Inside our gear cutting machine the cutter throws oil toward the loading door. We want a low screen that keeps it off the door's sill.

Heights are from the floor, distances are measured from the cutter drive's main axis toward the door. That axis is 1230 mm high. The cutter is 322 mm across, and its centre can be set up to 240 mm from the axis, on any side. The door stands at 895 mm, and its sill is 752 mm high. The screen stands on a sheet steel tray, whose top is 611 mm high at 500 mm and rises toward the door at 14.6 degrees. The slide that carries the work sweeps out to 622 mm.

The door opening is 745 mm wide. Leave the 200 mm nearest the cutter open, and keep the screen lower next to that gap, because the setter reaches in there with bare arms.

It sees oil spray and chips, no other load. One per machine, 30 machines a year.

One folded sheet does this: an upright wall and a foot that lies on the sloping tray.

The wall stands at 740 mm, 118 mm clear of the slide's sweep, and is 542 mm wide. Its top is 1022 mm high, stepped down to 965 mm over the 167 mm next to the gap, where the setter reaches in. Even over the low part, a straight line from the cutter drive's axis meets the door nearly 160 mm above the sill. But the oil leaves the cutter's rim, which can stand 401 mm from that axis, and lines from there come down more steeply. To stop them at 640 mm, close to the slide, the top would have to be 1067 mm high, 102 mm above the low part and 45 mm above the rest. At 740 mm 942 mm is enough: the low part is 23 mm higher than that, and the rest 80 mm. The corners along the top are rounded to 4 mm for the setter's arms. Left square, the cut edges between them would scratch or cut a bare arm, so along the top and down both sides they are rounded to 1 mm on both faces before coating.

The foot points toward the door, away from the slide. It is folded to the tray's slope, so it lies flat, and two M6 screws with nuts hold it. I ask the tray's designer to put their two holes at 768 mm instead of 668 mm.

The wall stands nearly 350 mm high on its foot alone, so I use 3.04 mm S235 rather than thin sheet with ribs. It is laser cut, rounded along its edges, folded once and powder-coated against the oil.

The model, in FreeCAD:

```python
"""Splash guard. Keeps the oil that the cutter throws off the door's sill; it is stepped down where the setter reaches in.

z is the height from the floor. The cutter drive's main axis lies at y = 0 and the door toward -y, so the brief's distances are negative here.
x runs away from the cutter; the door opening reaches from x = -45 to 700.
"""

import math
import FreeCAD as App
import Part
from FreeCAD import Vector

CLEAR = {4: 4.5, 5: 5.5, 6: 6.6, 8: 9, 10: 11, 12: 13.5, 16: 17.5, 20: 22, 24: 26}
BED_TOP = 608
HOOD_Y = (-930, 1270)
HOOD_EDGE = 720
TRAY = 3.04
TRAY_FLAT = (-500, 700)


def tray_slope(y):
    side = y > TRAY_FLAT[1]
    return 0 if TRAY_FLAT[0] <= y <= TRAY_FLAT[1] else (HOOD_EDGE - BED_TOP) / (HOOD_Y[side] - TRAY_FLAT[side])


def tray_point(y, lift=0):
    """(y, z) so far above the trays' underside."""
    return y, BED_TOP + tray_slope(y) * (y - TRAY_FLAT[y > 0]) + lift * math.hypot(1, tray_slope(y))


def on_tray(x, y):
    return App.Placement(Vector(x, *tray_point(y)), App.Rotation(Vector(1, 0, 0), math.degrees(math.atan(tray_slope(y)))))


SPLASH_X, SPLASH_Y, SPLASH_TOP, SPLASH_CORNER, SPLASH_EDGE = (158, 325, 700), -740, (965, 1022), 4, 1
SPLASH_SCREW = 6
SPLASH_SCREWS = [on_tray(x, SPLASH_Y - 28) for x in (SPLASH_X[0] + 30, SPLASH_X[2] - 30)]


def prism(points, along):
    """Extrudes a face from its corners."""
    return Part.Face(Part.makePolygon([*points, points[0]])).extrude(along)


(left, step, right), (low, high) = SPLASH_X, SPLASH_TOP

# The folded sheet: a flange on the tray and the upright guard, 1 too high and too wide at each end until the outline trims it
flange_end = SPLASH_Y - 48
square_end = flange_end - TRAY * math.sin(math.atan(tray_slope(flange_end)))
outside = tray_point(SPLASH_Y, TRAY)
inside = tray_point(SPLASH_Y - TRAY, 2 * TRAY)
section = [
    tray_point(flange_end, TRAY),
    outside,
    (SPLASH_Y, high + 1),
    (SPLASH_Y - TRAY, high + 1),
    inside,
    tray_point(square_end, 2 * TRAY),
]
guard = prism([Vector(left - 1, y, z) for y, z in section], Vector(right - left + 2, 0, 0))
for corner, radius in ((inside, TRAY), (outside, 2 * TRAY)):
    middle = Vector((left + right) / 2, *corner)
    guard = guard.makeFillet(radius, [e for e in guard.Edges if e.CenterOfMass.distanceToPoint(middle) < 0.01])

# The stepped outline, with its upper corners rounded
outline = [(left, BED_TOP), (right, BED_TOP), (right, high), (step, high), (step, low), (left, low)]
face = prism([Vector(x, SPLASH_Y - 60, z) for x, z in outline], Vector(0, 120, 0))
corners = [e for e in face.Edges if e.BoundBox.YLength > 100 and e.CenterOfMass.z > BED_TOP + 1]
guard = guard.common(face.makeFillet(SPLASH_CORNER, corners))

# The cut edges, rounded on both faces for bare arms; the fillet runs on from the top round the corners and down both sides
top_edges = [e for e in guard.Edges if e.CenterOfMass.z > high - 0.01 and e.BoundBox.XLength > TRAY]
guard = guard.makeFillet(SPLASH_EDGE, top_edges)

# Clearance holes, square to the tray
for place in SPLASH_SCREWS:
    hole = Part.makeCylinder(CLEAR[SPLASH_SCREW] / 2, 3 * TRAY)
    guard = guard.cut(hole.transformed(place.toMatrix()))

result = guard.removeSplitter()
Part.show(result)
```
